- Job: closes a micro servo's gear room, guides its output and carries the servo in an airframe.
- Datum: motor end wall (X), mid-thickness (Y), mounting face, which is also the seam (Z up). The case below is 13.5 x 6.2 mm.
- Airframe: 14 x 6.4 opening; two 1.2 screws 17.3 apart, centred on X 6.75; span up to 22.
- Output at (10.3, 0): 2.95 neck up to Z 5.9; wheel 4.65 across, top Z 4.4. Its lug, radius 2.05 and 30 degrees wide, reaches Z 5.1, points to +X at centre and must stop 100 degrees each way. Another gear, 4.91 across, turns under the wheel at Z 0 to 0.75.
- Gear pivot, 1.0 dia., at (7.28, 0), Z 4.35 to 5.2; its wheel, 4.65 across, turns at Z 0.85 to 1.9.
- Pin, 0.6 dia., at (4.36, 0.78), top Z 1.4; the gear on it, 3.26 across, ends at Z 0.7 and must stay down.
- Motor pinion, 1.74 across, at (2.56, -0.48), top Z 0.8.
- Pegs, 0.72 x 1.6, at (0.8, -2.25) and (12.7, 2.25).
- 0.8 screws: from above at (12.7, -2.25), head 1.7; from below at (0.8, 2.25).
- Load: 19 mN m on the stops; damp air.
- 300,000 a year.

Two bearings, a pin's seat and two stops have to share one small roof. I mould the cover in nylon, parted on the seam and gated at an ear's tip, so that all of them come from one core and keep their places.

The output bore is 2.98, giving the neck 0.03 of play. Round it a track of 2.15 radius spans 115 degrees each way; with half the lug's width taken off, that stops it at 100. The pivot has a 1.03 bore in its own boss. A 1.3 mm post comes down to hold the pin's top and ends 0.1 above the gear.

One peg gets a round hole and the other a slot, so an error in their spacing can't jam them. They enter before the pin and pivot do, and the mouths for all four are flared.

The ears are 0.8 thick with 1.5 holes, span 20 mm and have a 0.2 fillet at the root. Round the pivot's boss the roof is cored to 0.55 mm. The groove and the ring mark on top leave 0.4 of that, and the groove leaves 0.3 where it crosses the pivot's bore.

CAD program (CadQuery, mm):

```python
"""Top cover. Z counts from the bottom of the servo's motor housing, so the mounting face is at 14.3.

Gear 1 turns on the first pin, gear 3 round the output's axis under its wheel, and gear 4 has the pivot. The long screw is the one from below.
"""

import math
import cadquery as cq


def step(point, distance, angle):
    """The point that lies at a distance and an angle from another."""
    return (point[0] + distance * math.cos(math.radians(angle)), point[1] + distance * math.sin(math.radians(angle)))


CASE_L, CASE_W, CORNER_R = 13.5, 6.2, 0.45
LOW_SEAM = 8.1
TOP_SEAM = 14.3
TOP_Z = 20.1
DRAFT = 0.5
EDGE_R = 0.15
WALL, POST_D, ROOM_R = 0.55, 1.6, 0.4
ROOM_W = CASE_W - 2 * WALL
CORNER_X, CORNER_Y = 0.8, 2.25  # of screws and pegs
TOP_SCREW, BOTTOM_SCREW = (CASE_L - CORNER_X, -CORNER_Y), (CORNER_X, CORNER_Y)
PEGS = [(CORNER_X, -CORNER_Y), (CASE_L - CORNER_X, CORNER_Y)]
PEG_D, PEG_H, PEG_PLAY, PEG_SLOT, PEG_HOLE_H = 0.72, 1.6, 0.03, 0.15, 3.5
JOURNAL_PLAY = 0.03
SEAT_PLAY = 0.05
END_PLAY, EDGE_BREAK = 0.05, 0.08
LEAD_IN, LEAD_IN_H, SMALL_LEAD_IN = 0.2, 0.3, 0.15  # wide and deep; the small one where the wall allows no more
SCREW_HEAD_D, SCREW_HEAD_H, SCREW_SEAT_Z, SCREW_POST_D = 1.7, 0.8, 19.9, 1.5
SCREW_CLEAR = 0.86
SCREW_PILOT = 0.64
PILOT_H = 3.0
MESHES = [  # module, teeth of pinion and wheel, their addenda in modules, width
    (0.15, 9, 20, 1.1, 1.05, 0.7),
    (0.15, 9, 31, 1.1, 1.05, 0.7),
    (0.15, 9, 31, 1.1, 1.05, 0.75),
    (0.25, 7, 17, 1.0, 1.0, 1.05),
    (0.25, 7, 17, 1.0, 1.0, 2.35),
]
MODULES, PINIONS, WHEELS, PINION_ADDENDA, WHEEL_ADDENDA, FACES = zip(*MESHES)
SHIFT = 0.2
CENTRE_PLAY = 0.02  # with the bearings' play taken up and the case swollen by damp, the contact ratios are still 1.1
CENTRES = [module * (pinion + wheel) / 2 + CENTRE_PLAY for module, pinion, wheel, *_ in MESHES]
OUTPUT = (10.3, 0)
PIN_2 = step(OUTPUT, CENTRES[4], 180)
PIN_1 = step(PIN_2, CENTRES[1], 165)
WELL_Z = 13.4
WHEEL_GAP = 0.1
TIERS = [WELL_Z + WHEEL_GAP * k + sum(FACES[1:k]) for k in range(1, 5)]
WHEEL_Z = [TIERS[1], *TIERS]  # gear 1 hangs pinion down, so its wheel shares the tier of gear 3's
PIN_D = 0.6
PIN_1_L = 3
PIN_POST_D = 1.3
PIVOT_D = 1.0
PIVOT_BOSS_D = 2.0
MOTOR_FACE_Z = 12.7
PIN_1_Z = MOTOR_FACE_Z  # the first pin passes the whole deck, and stands on the rim of the motor's seat
NECK_D = 2.95
TRAVEL, OVERTRAVEL = 90, 10  # each way from the centre; the stops lie between the controller's 90 and the potentiometer's 110
LUG_ANGLE = 30
TRACK_R = 2.15
TRACK_ANGLE = TRAVEL + OVERTRAVEL + LUG_ANGLE / 2
EAR_SPAN, EAR_W, EAR_H, EAR_CROWN, EAR_CORNER_R, EAR_ROOT_R = 20.0, 5.9, 0.8, 1.0, 0.3, 0.2
EAR_HOLE_D, EAR_PITCH = 1.5, 17.3
EJECTOR_D, EJECTOR_H, EJECTOR_PITCH = 1.1, 0.04, (14.8, 3.7)
TOWER_W, SHOULDER_Z, SHOULDER_X, CHAMFER_X, CHAMFER_Z = 5.2, 18.0, 0.7, 12.6, 19.5
LEDGE_X, LEDGE_Z, LEDGE_KNEE_X, LEDGE_KNEE_R, LEDGE_END_Z, LEDGE_R = 0.6, 19.9, 6.7, 6.0, 18.6, 0.3
GROOVE_X, GROOVE_W, GROOVE_H = 6.9, 0.6, 0.15
BOSS, BOSS_D, BOSS_H = (4.3, 0.6), 1.75, 0.35
COLLAR_D, COLLAR_H = 3.5, 0.1
TOP_MARK = (5.8, -1.0)
MARK_D = 1.4
MARK_H = 0.15
MARK_PIP_D = 0.65
GEAR_ROOM_Z = WHEEL_Z[4] + FACES[4] + END_PLAY + WHEEL_GAP
CEILING_Z, CEILING_X = TOP_Z - WALL, 1.1
CSK_ANGLE = 82


def level(z, point=(0, 0)):
    return cq.Workplane("XY", origin=(point[0], point[1], z))


def lean(height):
    """How far a drafted wall leans over a height."""
    return height * math.tan(math.radians(DRAFT))


def cone(point, z, bottom_r, top_r, height):
    """An upright cone that stands on a height."""
    return cq.Solid.makeCone(bottom_r, top_r, height, cq.Vector(point[0], point[1], z), cq.Vector(0, 0, 1))


def tapered_hole(point, z, d, depth):
    """The room of a drafted core pin: d at its tip, standing on its wide end."""
    return cone(point, z, d / 2 + lean(depth), d / 2, depth)


def underside(point, z):
    """The place of a hole that goes up from a height."""
    return cq.Workplane(cq.Plane(origin=(point[0], point[1], z), xDir=(1, 0, 0), normal=(0, 0, -1)))


def funnel(point, z, radius, wide=LEAD_IN):
    """The lead-in of a bore, standing on its mouth."""
    return cone(point, z, radius + wide, radius, LEAD_IN_H)


def sector(plane, radius, first, last):
    """A slice of a disc about the plane's origin, between two angles."""
    return (
        plane.moveTo(0, 0)
        .lineTo(*step((0, 0), radius, first))
        .threePointArc(step((0, 0), radius, (first + last) / 2), step((0, 0), radius, last))
        .close()
    )


def gear_room():
    """Round at the output, with posts for a peg and the long screw in the corners at the motor end"""
    post_x, post_y = CORNER_X + (POST_D + PEG_SLOT) / 2, CORNER_Y - POST_D / 2
    outline = (
        cq.Workplane("XY")
        .moveTo(OUTPUT[0], -ROOM_W / 2)
        .threePointArc((OUTPUT[0] + ROOM_W / 2, 0), (OUTPUT[0], ROOM_W / 2))
        .lineTo(post_x, ROOM_W / 2)
        .lineTo(post_x, post_y)
        .lineTo(WALL, post_y)
        .lineTo(WALL, -post_y)
        .lineTo(post_x, -post_y)
        .lineTo(post_x, -ROOM_W / 2)
        .close()
    )
    return cq.Sketch().face(outline.val()).vertices("not >X").fillet(ROOM_R)


case_outline = cq.Sketch().rect(CASE_L, CASE_W).vertices().fillet(CORNER_R)
cover = level(TOP_SEAM, (CASE_L / 2, 0)).placeSketch(case_outline).extrude(TOP_Z - TOP_SEAM, taper=DRAFT)

# a rounded ledge along each broad face, falling toward the output end, and the narrower top between them
crown = (
    cq.Workplane("XZ")
    .moveTo(0, LOW_SEAM)
    .lineTo(0, SHOULDER_Z)
    .tangentArcPoint((LEDGE_X, LEDGE_Z), relative=False)
    .lineTo(LEDGE_KNEE_X, LEDGE_Z)
    .lineTo(CASE_L, LEDGE_END_Z)
    .lineTo(CASE_L, LOW_SEAM)
    .close()
    .extrude(CASE_W / 2, both=True)
)
for x, z, radius in (
    (LEDGE_KNEE_X, LEDGE_Z, LEDGE_KNEE_R),
    (LEDGE_X, LEDGE_Z, LEDGE_R + 0.05),
    (CASE_L, LEDGE_END_Z, LEDGE_R + 0.05),
):
    crown = crown.edges(cq.selectors.NearestToPointSelector((x, 0, z))).fillet(radius)
crown = crown.faces("|Y").edges("not <Z").fillet(LEDGE_R)
tower = (
    cq.Workplane("XZ")
    .moveTo(0, LOW_SEAM)
    .lineTo(0, SHOULDER_Z)
    .tangentArcPoint((SHOULDER_X, TOP_Z), relative=False)
    .lineTo(CHAMFER_X, TOP_Z)
    .lineTo(CASE_L, CHAMFER_Z)
    .lineTo(CASE_L, LOW_SEAM)
    .close()
    .extrude(TOWER_W / 2, both=True)
)
cover = cover.intersect(crown.union(tower))

# post and seat of the screw
cover = cover.union(level(SHOULDER_Z, TOP_SCREW).circle(SCREW_POST_D / 2).extrude(SCREW_SEAT_Z - SHOULDER_Z))
cover = cover.cut(level(SCREW_SEAT_Z, TOP_SCREW).circle(SCREW_HEAD_D / 2 + END_PLAY).extrude(SCREW_HEAD_H))

# ears, with a fillet at each root
left, right = (CASE_L - EAR_SPAN) / 2, (CASE_L + EAR_SPAN) / 2
ears = (
    level(TOP_SEAM)
    .moveTo(left + EAR_CROWN, EAR_W / 2)
    .threePointArc((left, 0), (left + EAR_CROWN, -EAR_W / 2))
    .lineTo(right - EAR_CROWN, -EAR_W / 2)
    .threePointArc((right, 0), (right - EAR_CROWN, EAR_W / 2))
    .close()
    .extrude(EAR_H)
    .edges("|Z")
    .fillet(EAR_CORNER_R)
    .cut(level(TOP_SEAM, (CASE_L / 2, 0)).rarray(EAR_PITCH, 1, 2, 1).circle(EAR_HOLE_D / 2).extrude(EAR_H))
)
cover = cover.union(ears)
span = CASE_L + 2 * (EAR_ROOT_R - lean(EAR_H + 2 * EAR_ROOT_R))
bend = EAR_ROOT_R * math.sqrt(0.5)
roots = (
    cq.Workplane("XZ", origin=(CASE_L / 2, 0, TOP_SEAM + EAR_H))
    .moveTo(-span / 2, 0)
    .lineTo(span / 2, 0)
    .threePointArc((span / 2 - bend, EAR_ROOT_R - bend), (span / 2 - EAR_ROOT_R, EAR_ROOT_R))
    .lineTo(-span / 2 + EAR_ROOT_R, EAR_ROOT_R)
    .threePointArc((-span / 2 + bend, EAR_ROOT_R - bend), (-span / 2, 0))
    .close()
    .extrude(CASE_W / 2 - CORNER_R, both=True)
)
cover = cover.union(roots)
ejector_marks = level(TOP_SEAM, (CASE_L / 2, 0)).rarray(*EJECTOR_PITCH, 2, 2).circle(EJECTOR_D / 2).extrude(EJECTOR_H)
cover = cover.cut(ejector_marks)

# top face: boss over the first pin, collar round the output, cross groove, ring mark
cover = cover.union(level(TOP_Z, BOSS).circle(BOSS_D / 2).extrude(BOSS_H).faces(">Z").edges().fillet(EDGE_R))
cover = cover.union(cq.Workplane(obj=cone(OUTPUT, TOP_Z, COLLAR_D / 2, COLLAR_D / 2 - COLLAR_H, COLLAR_H)))
groove = (
    cq.Workplane("XZ", origin=(GROOVE_X, 0, TOP_Z))
    .polyline([(-GROOVE_W / 2, 0), (-GROOVE_W / 4, -GROOVE_H), (GROOVE_W / 4, -GROOVE_H), (GROOVE_W / 2, 0)])
    .close()
    .extrude(CASE_W, both=True)
)
cover = cover.cut(groove)
cover = cover.cut(cq.Workplane(obj=cone(TOP_MARK, TOP_Z - MARK_H, MARK_D / 2 - EDGE_BREAK, MARK_D / 2, MARK_H)))
cover = cover.union(cq.Workplane(obj=cone(TOP_MARK, TOP_Z - MARK_H, MARK_PIP_D / 2, MARK_PIP_D / 2 - EDGE_BREAK, MARK_H)))

cover = cover.cut(
    level(TOP_SEAM)
    .placeSketch(gear_room())
    .extrude(GEAR_ROOM_Z - TOP_SEAM, taper=DRAFT)
    .faces(">Z")
    .edges()
    .fillet(EDGE_R)
)

# the roof is cored round the bearing of gear 4; the ends of the lug's track are the stops
bore_r = (NECK_D + JOURNAL_PLAY) / 2
roof = (
    cq.Sketch()
    .push([((CEILING_X + OUTPUT[0]) / 2, 0)])
    .rect(OUTPUT[0] - CEILING_X, 2 * TRACK_R)
    .reset()
    .push([PEGS[0], BOTTOM_SCREW])
    .rect(POST_D + 2 * (EDGE_R + PEG_SLOT), POST_D + 2 * (EDGE_R + EDGE_BREAK), mode="s")
    .reset()
    .push([PIN_2])
    .circle(PIVOT_BOSS_D / 2, mode="s")
    .reset()
    .push([OUTPUT])
    .circle(TRACK_R + WALL / 2, mode="s")
    .reset()
    .vertices()
    .fillet(EDGE_R)
)
cover = cover.cut(level(GEAR_ROOM_Z).placeSketch(roof).extrude(CEILING_Z - GEAR_ROOM_Z))
track = (
    sector(level(GEAR_ROOM_Z, OUTPUT), TRACK_R, -TRACK_ANGLE, TRACK_ANGLE)
    .extrude(CEILING_Z - GEAR_ROOM_Z)
    .union(level(GEAR_ROOM_Z, OUTPUT).circle(bore_r).extrude(CEILING_Z - GEAR_ROOM_Z))
)
cover = cover.cut(track)

# the post that holds the first pin and keeps gear 1 down, cut back for gear 4
post_z = WHEEL_Z[0] + FACES[0] + WHEEL_GAP
post = cone(PIN_1, post_z, PIN_POST_D / 2, PIN_POST_D / 2 + lean(CEILING_Z - post_z), CEILING_Z - post_z)
cover = cover.union(cq.Workplane(obj=post))
wheel_r = MODULES[3] * (WHEELS[3] / 2 + WHEEL_ADDENDA[3] - SHIFT)
cover = cover.cut(level(post_z, PIN_2).circle(wheel_r + WHEEL_GAP).extrude(WHEEL_Z[4] + 2 * WHEEL_GAP - post_z))

# the output's bearing, led in from inside: under the stops, and again above the track
cover = cover.copyWorkplane(level(TOP_Z + COLLAR_H, OUTPUT)).cskHole(
    2 * bore_r, 2 * (bore_r + END_PLAY), CSK_ANGLE, TOP_Z + COLLAR_H - GEAR_ROOM_Z
)
cover = cover.cut(cq.Workplane(obj=funnel(OUTPUT, GEAR_ROOM_Z, bore_r, SMALL_LEAD_IN)))
track_end = cq.Plane(
    origin=(*OUTPUT, CEILING_Z),
    xDir=(*step((0, 0), 1, -TRACK_ANGLE), 0),
    normal=(*step((0, 0), 1, -TRACK_ANGLE - 90), 0),
)
cover = cover.cut(
    cq.Workplane(track_end)
    .polyline([(bore_r - SMALL_LEAD_IN, 0), (bore_r + SMALL_LEAD_IN, 0), (bore_r - SMALL_LEAD_IN, 2 * SMALL_LEAD_IN)])
    .close()
    .revolve(2 * TRACK_ANGLE, (0, 0, 0), (0, 1, 0))
)

# gear 4's bearing and the first pin's seat, which the pegs reach before
cover = cover.copyWorkplane(underside(PIN_2, GEAR_ROOM_Z)).cskHole(
    PIVOT_D + JOURNAL_PLAY, PIVOT_D + 2 * SMALL_LEAD_IN, CSK_ANGLE, CEILING_Z + WHEEL_GAP - GEAR_ROOM_Z
)
cover = cover.copyWorkplane(underside(PIN_1, post_z)).cskHole(
    PIN_D + SEAT_PLAY, PIN_D + 2 * SMALL_LEAD_IN, CSK_ANGLE, PIN_1_Z + PIN_1_L + WHEEL_GAP - post_z
)

# a hole and a slot for the pegs, and the screws' holes
cover = cover.copyWorkplane(underside(PEGS[1], TOP_SEAM)).hole(PEG_D + PEG_PLAY, PEG_HOLE_H)
cover = cover.cut(cq.Workplane(obj=funnel(PEGS[1], TOP_SEAM, (PEG_D + PEG_PLAY) / 2)))
slot_w = PEG_D + PEG_PLAY
cover = cover.cut(level(TOP_SEAM, PEGS[0]).slot2D(PEG_SLOT + slot_w, slot_w).extrude(2 * PEG_H))
mouth_w = slot_w + 2 * SMALL_LEAD_IN
cover = cover.cut(
    level(TOP_SEAM, PEGS[0])
    .slot2D(PEG_SLOT + mouth_w, mouth_w)
    .extrude(LEAD_IN_H, taper=math.degrees(math.atan2(LEAD_IN, LEAD_IN_H)))
)
cover = cover.cut(cq.Workplane(obj=tapered_hole(TOP_SCREW, TOP_SEAM, SCREW_CLEAR, SCREW_SEAT_Z - TOP_SEAM)))
cover = cover.copyWorkplane(underside(BOTTOM_SCREW, TOP_SEAM)).hole(SCREW_PILOT, PILOT_H)

result = cover
```
